This is the outer wall of a combat robot's gear bay; four a year. Origin at the wheel axle, x up, y towards the pinion.

- Axle housing: 49.97 mm pilot; 76 x 5 mm flange, sunk flush inside; four M5 screws on a 62 mm circle. A landing loads it with 7.4 kN, 29 mm outside the plate.
- Pinion shaft bush: 15 mm outside, 12 long, at (-17.0, 44.3).
- 8 mm dowels: (52, 52) and (-52, -52).
- Top plate: its end spans x 106 to 119, M5 threads at x 112, y ±15 and ±45.
- Bottom plate: upper face at x -99, M5 screws at y 0 and ±36.
- Sheet guards on the faces y ±60, M4 screws: x -93, -70, 26, 77 on the pinion side; the same plus -33 and 101 opposite. The pinion-side guard has a hood at x -17, 31 mm wide inside at y 71.3, with 45-degree flanks, which needs backing.
- One plate carries a 50 x 86 mm radio pad inside, centred at x 72.

Keep it light.

The guards and the bottom plate screw into this plate's edges, so it needs thickness: 12.7 mm 6061, milled, with the edge threads drilled in a jig.

The landing load tips the housing with 7.4 kN x 35.7 mm = 264 N m about the plate's middle. Two pockets, 10.5 mm deep, leave a 2.2 mm skin and 15 mm ribs along both edges. If half the moment goes each way, two ribs see about 160 MPa, against a yield of 276. The worst place is the upper dowel hole, which leaves 7 mm of its rib. With the plate held at its top and bottom screws, 211 mm apart, 264 N m puts 1.25 kN on each end, and 60 mm below the top screws that makes 75 N m. The pierced rib's half of it gives about 200 MPa, still under yield without the skin's help. The pockets save about 0.25 kg a plate, and the upper one, 60 x 90 mm, takes the radio pad.

The housing's flange sits in a 5 mm recess on the inside, round a 50 mm bore. The shaft bush's seat is 10 mm deep, with a 13 mm hole behind it as a stop. Dowel holes are 8.02 mm, so the plate slides on.

On the pinion's side the edge rises to a flat ear at y = 71 with 45-degree flanks. It stands 0.3 mm under the hood and backs it when it is hit.

The model, in build123d:

```python
"""Side plate."""

from math import cos, radians, sin
from build123d import *

PLATE = 12.7  # half inch aluminium
LEAD_IN = 0.5
PITCH = {4: 0.7, 5: 0.8, 6: 1, 8: 1.25, 10: 1.5, 14: 2}
CLEAR = {4: 4.5, 5: 5.5, 6: 6.6, 8: 8.4, 10: 10.5}
SINK_D = 11.2
FRAME_TOP, FRAME_BOTTOM, FRAME_HALF = 119, -102, 60
FRAME_CHAMFER = 5
BOTTOM_T = 3.04
FLOOR = FRAME_BOTTOM + BOTTOM_T
FRAME_THREAD = 15  # depth of the M5 threads in the plates' edges
TOP_END_X, TOP_END_YS = 112, (-45, -15, 15, 45)
BOTTOM_SCREW_YS = (-36, 0, 36)
BAY_DOWEL, BAY_DOWELS = (8, 50), ((52, 52), (-52, -52))  # ISO 2338: across, long
DOWEL_FIT = 0.02  # reamed this much over size, so that the plate slides on
POCKET_DEPTH = 10.5
POCKET_R = 7
SIDE_POCKETS = ((42, 102, -45, 45), (-79, -42, -45, 45))  # x from, to, y from, to
GUARD_THREAD = 10
GUARD_OUTER_XS = (-93, -70, -33, 26, 77, 101)
HOOD_OUTER_XS = (-93, -70, 26, 77)
EAR_TOP, EAR_HALF, EAR_CORNER = 71, 14, 4  # on the pinion's side the plate rises to a flat crown, with flanks at 45 degrees
MODULE = 1.25
PINION_TEETH = 20
GEAR_TEETH = 56
CENTRES = MODULE * (PINION_TEETH + GEAR_TEETH) / 2
MOTOR_ANGLE = 111  # round the axle, from x towards y
MOTOR_X, MOTOR_Y = CENTRES * cos(radians(MOTOR_ANGLE)), CENTRES * sin(radians(MOTOR_ANGLE))
EAR_R = 30
EAR_BLEND = 8
OUTPUT_D = 12
SHAFT_BUSH, SHAFT_BUSH_IN, SHAFT_BUSH_LIP_D = (OUTPUT_D, 15, 12), 10, 13  # ISO 2795, in the side plate, for the gearhead shaft's end
HOUSING_D, HOUSING_FLANGE_D, HOUSING_FLANGE_T, HOUSING_PCD = 50, 76, 5, 62
DOWN = (Align.CENTER, Align.CENTER, Align.MAX)


def facing(point, normal):
    return Location(Plane(point, z_dir=normal))


def circle_of(pcd, count, start=0, centre=(0, 0)):
    turns = [radians(start + 360 * k / count) for k in range(count)]
    return [(centre[0] + pcd / 2 * cos(a), centre[1] + pcd / 2 * sin(a)) for a in turns]


def at_height(points, z):
    return [(x, y, z) for x, y in points]


def bore(d, depth, mouth=0):
    """A hole down from each place, with a 90 degree mouth of that diameter."""
    Cylinder(d / 2, depth, align=DOWN, mode=Mode.SUBTRACT)
    if mouth:
        Cone(d / 2, mouth / 2, (mouth - d) / 2, align=DOWN, mode=Mode.SUBTRACT)


def drill_depth(d, thread):
    return thread + 3 * PITCH[d]


def tapped(d, thread):
    """A blind thread, with its tap drill three pitches deeper."""
    bore(d, thread)
    bore(d - PITCH[d], drill_depth(d, thread))


def pockets(boxes, z):
    with BuildSketch(Plane.XY.offset(z)) as plan:
        for x0, x1, y0, y1 in boxes:
            with Locations(((x0 + x1) / 2, (y0 + y1) / 2)):
                RectangleRounded(x1 - x0, y1 - y0, POCKET_R)
    return plan.sketch


def edge_threads(pinion_xs, tail_xs, ends):
    """M4 threads for the guards in both long edges of a frame plate, and M5 threads in its ends."""
    with Locations(*[facing((x, s * FRAME_HALF, PLATE / 2), (0, s, 0)) for s, xs in ((1, pinion_xs), (-1, tail_xs)) for x in xs]):
        tapped(4, GUARD_THREAD)
    with Locations(*[facing((x, y, PLATE / 2), (x, 0, 0)) for x, ys in ends for y in ys]):
        tapped(5, FRAME_THREAD)


HOUSING_SCREWS = circle_of(HOUSING_PCD, 4, 45)
TOP_END_SCREWS = [(TOP_END_X, y) for y in TOP_END_YS]
EAR_FOOT = EAR_HALF + EAR_TOP - FRAME_HALF


def frame_plate_outline(top, tail_ear):
    with BuildSketch() as outline:
        with Locations((FLOOR, 0)):
            Rectangle(top - FLOOR, 2 * FRAME_HALF, align=(Align.MIN, Align.CENTER))
        with Locations((MOTOR_X, 0)):
            Polygon((-EAR_FOOT, FRAME_HALF), (EAR_FOOT, FRAME_HALF), (EAR_HALF, EAR_TOP), (-EAR_HALF, EAR_TOP), align=None)
        if tail_ear:
            with Locations((MOTOR_X, -MOTOR_Y)):
                Circle(EAR_R)
        else:
            chamfer(outline.vertices().group_by(Axis.X)[-1], FRAME_CHAMFER)
        fillet(outline.vertices().group_by(Axis.Y)[-1], EAR_CORNER)
        fillet([v for v in outline.vertices() if abs(abs(v.Y) - FRAME_HALF) < 0.01 and abs(v.X - MOTOR_X) < EAR_R], EAR_BLEND)
    return outline.sketch


def side_plate_outline():
    return frame_plate_outline(FRAME_TOP, tail_ear=False)


with BuildPart() as plate:
    extrude(side_plate_outline(), PLATE)
    extrude(pockets(SIDE_POCKETS, 0), POCKET_DEPTH, mode=Mode.SUBTRACT)
    with Locations(facing((0, 0, 0), (0, 0, -1))):
        bore(HOUSING_FLANGE_D + 0.5, HOUSING_FLANGE_T)
    with Locations(facing((0, 0, HOUSING_FLANGE_T), (0, 0, -1))):
        bore(HOUSING_D, PLATE, HOUSING_D + 2 * LEAD_IN)
    with Locations(facing((MOTOR_X, MOTOR_Y, 0), (0, 0, -1))):
        bore(SHAFT_BUSH_LIP_D, PLATE)
        bore(SHAFT_BUSH[1], SHAFT_BUSH_IN, SHAFT_BUSH[1] + LEAD_IN)
    with Locations(*[facing((x, y, 0), (0, 0, -1)) for x, y in BAY_DOWELS]):
        bore(BAY_DOWEL[0] + DOWEL_FIT, PLATE, BAY_DOWEL[0] + 2 * LEAD_IN)
    with Locations(*at_height(HOUSING_SCREWS, PLATE)):
        bore(5, PLATE)
    with Locations(*at_height(TOP_END_SCREWS, PLATE)):
        bore(CLEAR[5], PLATE, SINK_D)
    edge_threads(HOOD_OUTER_XS, GUARD_OUTER_XS, [(FLOOR, BOTTOM_SCREW_YS)])

result = plate.part
```
